On a robot's turret a 42 mm cable conduit loops round the back from one side wall to the other, and it needs a fixed point on each wall. Both walls have two M6 threads, one 44 above the other. Zero is midway between them. The conduit must run level, 104 behind zero and at its height. It is held by a bought clip with a foot of 71 × 26, the long side upright. The clip's M8 bolt sits 10 from the foot's upper end and 35 above the conduit's middle, and its nut goes on the back. The walls end up to 79 behind zero at that height. Expect a 100 N pull on the conduit, outward from the wall. Indoors, some splashing. With one on each side that makes 600 a year, and I'd rather not stock a left and a right.

A flat plate works from either face, so one part serves both walls. It is laser-cut from 4 mm S235 and zinc-plated.

It measures 140 × 96 mm and reaches from 20 mm in front of the threads to 120 mm behind them. The clip's hole, 9 mm, is 104 mm back and 34 mm up. The clip's foot then lies wholly on the plate, with the conduit's middle 1 mm below zero, which a flexible conduit easily takes. The hole is 25 mm beyond the edge of the longer wall, so the nut and a spanner have free room behind.

A 100 N pull at 104 mm gives 10.4 N m at the line of the two 6.6 mm screw holes. There 83 mm of width remains, and the stress is 47 MPa. The corners have a 5 mm radius, since cables and hands pass close by. For the same reason the plates are tumbled before plating, which takes the sharpness off the cut edges.

The model, in CadQuery:

```python
"""Conduit plate, drawn lying flat: the origin is midway between its screws, +x is forward and +y is up the wall."""

import cadquery as cq

CLEAR = {4: 4.5, 5: 5.5, 6: 6.6, 8: 9, 10: 11, 12: 13.5, 16: 17.5, 20: 22}
BRACKET_T = 4
CONDUIT_PLATE, CONDUIT_PLATE_MID, CONDUIT_PLATE_SCREWS, CONDUIT_PLATE_CLIP = (140, 96), (-50, 0), [(0, -22), (0, 22)], (-104, 34)

plate = (
    cq.Workplane("XY")
    .center(*CONDUIT_PLATE_MID)
    .rect(*CONDUIT_PLATE)
    .extrude(BRACKET_T)
    .edges("|Z")
    .fillet(5)
)
screws = cq.Workplane("XY").pushPoints(CONDUIT_PLATE_SCREWS).circle(CLEAR[6] / 2).extrude(BRACKET_T)
clip = cq.Workplane("XY").pushPoints([CONDUIT_PLATE_CLIP]).circle(CLEAR[8] / 2).extrude(BRACKET_T)

result = plate.cut(screws).cut(clip)
```
